In a grab's tine, the pin of the hydraulic cylinder's rod is held at both ends, and this part holds one end. Distances are from the tine's middle plane, along the pin.
- Pin: 30 mm, with 0.08 mm of play, and its shoulder at 70.5 mm. A 6 mm key stands out of it at 65 mm, to a radius of 21 mm; the part must catch this key, so that the pin can't turn.
- The cylinder's eye reaches to 25 mm and needs 1 mm of float.
- Two plates can carry the part: the tine's 5 mm side, from 55 to 60 mm, and an 8 mm plate from 33 to 41 mm. Both get holes to suit.
- Load: 23.75 kN across the pin, reversing to 16.7 kN.
- The two bores of a tine must line up after welding.
- 1,000 a year.

The load reverses, so I want a long bearing tied into both plates. The part is turned from S355, which welds readily to them.

A spigot of 44 mm diameter runs inward for 34 mm from the outer face of the side and ends at 26 mm, which leaves the eye its float. It stands 7 mm out of the inner plate, room for a weld bead that stays clear of the eye. A flange of 60 mm, 10 mm thick, sits on the outside of the side plate, where a ring weld is easy to lay. It ends at 70 mm, just short of the pin's shoulder. The bore is then 44 mm long, and the pressure is 23.75 kN / (30 x 44) = 18 MPa.

A slot 6.4 mm wide and 9 mm deep in the flange takes the key. It stops at a radius of 27.5 mm, so the rim stays whole. Welding pulls the bores out of line, so each pair is reamed in one pass afterwards. A bore turned to 30 mm would leave the reamer nothing to cut, so it is turned to 29.5 mm, which lets the reamer take out an offset of up to 0.25 mm. Each pair is welded on a mandrel that keeps it nearly in line, and reamed to 30 mm.

The model, in FreeCAD:

```python
"""Rod boss. z = 0 is the outer face of the tine's side, 60 from the tine's middle plane; +z points outward."""

import FreeCAD as App
import Part
from FreeCAD import Vector

LEAD_IN = 1
TINE_W = 120
BOSS_D = 60
REAMING = 0.5                       # left in the bore, which is reamed to the pivot's size after welding
KEY_SLOT_W, KEY_SLOT_END, KEY_SLOT_DEPTH = 6.4, 27.5, 9
EYE_W = 50
EYE_FLOAT = 1
PIVOT_D = 30
FLANGE = 10


def rims(part, diameter, *heights):
    """The circular edges of one diameter at these heights."""
    return [e for e in part.Edges if isinstance(e.Curve, Part.Circle)
            and abs(2 * e.Curve.Radius - diameter) < 1e-3
            and any(abs(e.Curve.Center.z - z) < 1e-3 for z in heights)]


spigot_d, spigot_l = 44, TINE_W / 2 - EYE_W / 2 - EYE_FLOAT
turned_d = PIVOT_D - REAMING

part = Part.makeCylinder(BOSS_D / 2, FLANGE)
part = part.fuse(Part.makeCylinder(spigot_d / 2, spigot_l, Vector(0, 0, -spigot_l))).removeSplitter()
part = part.cut(Part.makeCylinder(turned_d / 2, spigot_l + FLANGE + 2, Vector(0, 0, -spigot_l - 1)))
part = part.makeChamfer(LEAD_IN, rims(part, BOSS_D, FLANGE) + rims(part, spigot_d, -spigot_l)
                        + rims(part, turned_d, FLANGE, -spigot_l))

r = KEY_SLOT_W / 2
p1 = Vector(r, r, FLANGE)
p2 = Vector(r, KEY_SLOT_END - r, FLANGE)
p3 = Vector(-r, KEY_SLOT_END - r, FLANGE)
p4 = Vector(-r, r, FLANGE)
slot = Part.Wire([
    Part.LineSegment(p1, p2).toShape(),
    Part.Arc(p2, Vector(0, KEY_SLOT_END, FLANGE), p3).toShape(),
    Part.LineSegment(p3, p4).toShape(),
    Part.Arc(p4, Vector(0, 0, FLANGE), p1).toShape(),
])
part = part.cut(Part.Face(slot).extrude(Vector(0, 0, -KEY_SLOT_DEPTH)))

result = part
Part.show(result)
```
